This is the enclosure over the radiator at the rear of a tracked machine. x is from the centreline, y rearward, z up.

It stands over a deck whose edges are at x = ±386, z = 670 to 680. It is held by M6 tabs with outer faces at x = ±387, at y = 745 and 975, z = 706. The cooler inside reaches x = ±370 and z = 1210. Its 54 mm filler cap comes up through the roof at (-250, 962). A rear door closes at y = 1013. Its hinges and catches bolt to your sides with M6 at y = 990, z = 730, 770, 1175 and 1215. Side covers hang at x = ±398, and the engine bay ends at y = 712. The fuel tank reaches past that, into your housing at negative x: its base to x = -380 and y = 898, its wall to x = -375, y = 870 and z = 1089.

The roof carries a warning lamp at (0, 950), with a cable and two M5 screws at x = ±30, and a 22 mm stop button at (150, 780). Each side needs 100 cm² of air opening above z = 1165. 60 a year.

One sheet folded into an upside-down U covers both sides and the roof, with no seams over the cooler. I use 3 mm S235, laser cut flat with every opening and folded twice with a 4 mm inside radius.

It is 780 mm wide outside. The inner faces at ±387 land on the tabs, leave 17 mm beside the cooler and 7 mm beside the fuel tank's base, and keep 8 mm to the side covers. The screw in the front tab on the tank's side may be no longer than 12 mm: its tip is then at x = -378, 3 mm from the tank's wall. The sides reach down to z = 670, past the deck's edge, so water runs off outside. The roof at z = 1255 stands 42 mm above the cooler's body. From front to rear it runs from y = 715 to 1010, just short of the bay and the door.

Each side has a 200 × 62 mm window high up, 124 cm², and four 6.6 mm holes for the door fittings. The sheet is thick enough to carry these directly. In the roof, a 64 mm hole leaves 5 mm round the filler cap, so the cap can be turned without lifting the housing. The lamp and stop button have their own holes.

The part in build123d (millimetres):

```python
"""Cooler housing."""

from math import acos, sin, tan
from build123d import *

Z = Vector(0, 0, 1)
BOTH = (1, -1)
CUT = Mode.SUBTRACT
CLEAR = {3: 3.4, 4: 4.5, 5: 5.5, 6: 6.6, 8: 9, 10: 11, 12: 13.5, 16: 17.5}
HULL_T = 10
DECK_Z = 680
TAIL_Y = 1010
COOLANT_CAP = (-250, 962)  # it stands through the housing's roof
TAB_Z = 706
HOUSING_TABS = (745, 975)
HOUSING_HALF, HOUSING_T, HOUSING_FRONT, HOUSING_TOP = 390, 3, 715, 1255
HOUSING_VENT = [(745, 1172, 8), (945, 1172, 8), (945, 1234, 8), (745, 1234, 8)]
DOOR_FITTINGS, FITTING_HOLES, FITTING_Y = (750, 1195), (-20, 20), (990, 1036)
BEACON_AT, BEACON_SCREWS, STOP_AT = (0, 950), [(s * 30, 0) for s in BOTH], (150, 780)


def outline(*corners):
    """A face through corners (u, v) or (u, v, radius)."""
    points, ends, edges = [Vector(c[0], c[1]) for c in corners], [], []
    for k, (corner, p) in enumerate(zip(corners, points)):
        r = corner[2] if len(corner) > 2 else 0
        a, b = (points[k - 1] - p).normalized(), (points[(k + 1) % len(points)] - p).normalized()
        half = acos(max(-1, min(1, a.dot(b)))) / 2
        ends.append((p + a * r / tan(half), p + b * r / tan(half)))
        if r:
            edges.append(Edge.make_three_point_arc(ends[k][0], p + (a + b).normalized() * (r / sin(half) - r), ends[k][1]))
    edges += [Edge.make_line(ends[k - 1][1], ends[k][0]) for k in range(len(ends)) if (ends[k - 1][1] - ends[k][0]).length > 1e-6]
    return Face(Wire(edges))


def mirrored(*corners):
    """The corners of a left half, followed by those of the right half."""
    return [*corners, *((-c[0], *c[1:]) for c in corners[::-1])]


def folded(corners, t, r):
    """The section of a sheet t thick that lies to the left of a line of corners; r, or a corner's own, is the inside radius."""
    points = [Vector(c[0], c[1]) for c in corners]
    lefts = [Z.cross(b - a).normalized() for a, b in zip(points, points[1:])]
    near, far = [], []
    for k, (corner, p) in enumerate(zip(corners, points)):
        a, b = lefts[max(k - 1, 0)], lefts[min(k, len(lefts) - 1)]
        q, turn, inside = p + (a + b) * (t / (1 + a.dot(b))), a.cross(b).Z, corner[2] if len(corner) > 2 else r
        near.append((p.X, p.Y, inside + t * (turn > 0) if abs(turn) > 1e-9 else 0))
        far.append((q.X, q.Y, inside + t * (turn < 0) if abs(turn) > 1e-9 else 0))
    return outline(*near, *far[::-1])


def shifted(centre, points):
    return [(centre[0] + u, centre[1] + v) for u, v in points]


def bore(d, starts, way, length):
    add([Solid.make_cylinder(d / 2, length, Plane(Vector(p), z_dir=way)) for p in starts], mode=CUT)


with BuildPart() as part:
    with BuildSketch(Plane.XZ.offset(-HOUSING_FRONT)):
        add(folded(mirrored((HOUSING_HALF, DECK_Z - HULL_T), (HOUSING_HALF, HOUSING_TOP)), HOUSING_T, 4))
    extrude(amount=HOUSING_FRONT - TAIL_Y)
    with BuildSketch(Plane.YZ):
        add(outline(*HOUSING_VENT))
        with Locations(*[(y, TAB_Z) for y in HOUSING_TABS], *[(FITTING_Y[0], z + dz) for z in DOOR_FITTINGS for dz in FITTING_HOLES]):
            Circle(CLEAR[6] / 2)
    extrude(amount=HOUSING_HALF, both=True, mode=CUT)
    for d, places in ((CLEAR[5], shifted(BEACON_AT, BEACON_SCREWS)), (14, [BEACON_AT]), (22.5, [STOP_AT]), (64, [COOLANT_CAP])):
        bore(d, [(x, y, HOUSING_TOP) for x, y in places], -Z, HOUSING_T)

result = part.part
```
